We need a hand-turned screw that locks a folding drone arm and draws its joint tight.

Depths run down from the top of the hinge, in mm. M5 x 0.8 thread: 0 to 6.5. Bore of 7: 6.5 to 21.3. Gap: 21.3 to 26.9. Below it an 8 mm hole holds a bush of 4.1 bore, fitted last, starting at 27. In the gap lies the arm's tongue, top at 21.7, with a 60 degree seat, 8 wide at the mouth and 6 through. The seat's axis lies 0.8 toward the joint from the screw's. A sprung 2.5 mm ball stands 0.75 into the bore at 16.2.

Open, the screw must leave the gap free and stay captive. Locked, it must be held above and below the tongue. A knob with a 4 mm bore, 9 deep, goes on top and must not touch the hinge.

The tongue pulls with 500 N. Hands apply 1.5 N m, sometimes 2.5. Expect grit and spray; 1,200 a year.

Ten turns give 8 mm of travel. The tip then goes from the gap's roof to 2.3 mm inside the bush, so the screw is held on both sides of the tongue.

From the tip it has a 4.06 mm pilot, a 60 degree cone, a 6.96 mm guide, a fluted collar, the M5 thread and a knurled seat for the knob: 39.3 mm in all. The cone bears on one flank of the offset seat and pulls the tongue in.

The 6.6 mm collar can't pass the M5 thread, so the screw, fitted from below, stays captive. Its six flutes, 0.45 mm deep, meet the ball near the end of travel and resist loosening. Locked, the knob's seat starts 2 mm above the hinge.

The thinnest section is the 3.8 mm neck: 2.5 N m twists it with at most 232 MPa. That and the grit call for 420 stainless, turned, hardened to 46 HRC, and ground on pilot, cone and guide.

The part in FreeCAD (millimetres):

```python
"""Lock screw. From the tip: pilot for the lower jaw, the cone that draws the joint shut, guide, fluted collar for the catch, M5, and the knurled seat for the knob.
It goes in from below, with PTFE grease on cone, guide and thread, and the collar keeps it captive.
Drawn open, with Z up; z = 0 lies 17.5 below the top of the hinge."""

import math
import FreeCAD as App
import Part
from FreeCAD import Vector

M5 = 5
LEAD_IN = 0.5
HINGE_H = 35
ENTRY = 0.8
TONGUE_H = 5
TONGUE_Z = -9.2
NOTCH_Z = -9.4
NOTCH_H = 5.6
CONE = 60
CONE_MOUTH = 8
CONE_DRAW = 0.8
GUIDE_D = 7
GUIDE_TOP = 11
LOCK_PLAY = 0.04
PILOT_D = 4.1
FLUTES, FLUTED_D, FLUTED_Z, FLUTE_D, FLUTE_DEPTH = 6, 6.6, 8, 10, 0.45
LOCK_PITCH, LOCK_TURNS, LOCK_RESERVE = 0.8, 10, 2
LOCK_TRAVEL = LOCK_PITCH * LOCK_TURNS
LOCK_RELIEF, LOCK_RELIEF_D, LOCK_SEAT_D, LOCK_SEAT = 1.6, 3.8, 4, 8
KNOB_Z = HINGE_H / 2 + LOCK_TRAVEL + LOCK_RESERVE
PRESS = 0.03


def tan(angle):
    return math.tan(math.radians(angle))


def turning(profile):
    """A body of revolution about Z through (radius, height) points."""
    points = [Vector(r, 0, z) for r, z in profile]
    face = Part.Face(Part.makePolygon(points + points[:1]))
    return face.revolve(Vector(0, 0, 0), Vector(0, 0, 1), 360)


TONGUE_TOP = TONGUE_Z + TONGUE_H


def on_cone(radius):
    """A point of the lock screw's cone, unscrewed; screwed down, the cone bears on the far flank of the tongue's seat."""
    return radius, round(TONGUE_TOP + LOCK_TRAVEL + (radius + CONE_DRAW - CONE_MOUTH / 2) / tan(CONE / 2), 2)


GUIDE_R, PILOT_R, LOCK_SEAT_R = (GUIDE_D - LOCK_PLAY) / 2, (PILOT_D - LOCK_PLAY) / 2, (LOCK_SEAT_D + PRESS) / 2
LOCK_TIP, LOCK_TOP = NOTCH_Z + NOTCH_H, KNOB_Z + LOCK_SEAT
LOCK_NOSE = [(PILOT_R - ENTRY, LOCK_TIP), (PILOT_R, LOCK_TIP + ENTRY), on_cone(PILOT_R), on_cone(GUIDE_R)]
LOCK_COLLAR = [(GUIDE_R, FLUTED_Z - 0.3), (FLUTED_D / 2, FLUTED_Z), (FLUTED_D / 2, GUIDE_TOP)]
FLUTE_AXIS = (FLUTED_D + FLUTE_D) / 2 - FLUTE_DEPTH
LOCK_NECK = [(LOCK_RELIEF_D / 2, GUIDE_TOP), (LOCK_RELIEF_D / 2, GUIDE_TOP + LOCK_RELIEF), (M5 / 2, GUIDE_TOP + LOCK_RELIEF)]
LOCK_HEAD = [(M5 / 2, KNOB_Z), (LOCK_SEAT_R, KNOB_Z), (LOCK_SEAT_R, LOCK_TOP - LEAD_IN), (LOCK_SEAT_R - 0.2, LOCK_TOP)]

screw = turning([(0, LOCK_TIP), *LOCK_NOSE, *LOCK_COLLAR, *LOCK_NECK, *LOCK_HEAD, (0, LOCK_TOP)])
flute = Part.makeCylinder(FLUTE_D / 2, GUIDE_TOP - FLUTED_Z, Vector(FLUTE_AXIS, 0, FLUTED_Z))
for i in range(FLUTES):
    screw = screw.cut(flute.rotated(Vector(0, 0, 0), Vector(0, 0, 1), i * 360 / FLUTES))

result = screw
Part.show(result)
```
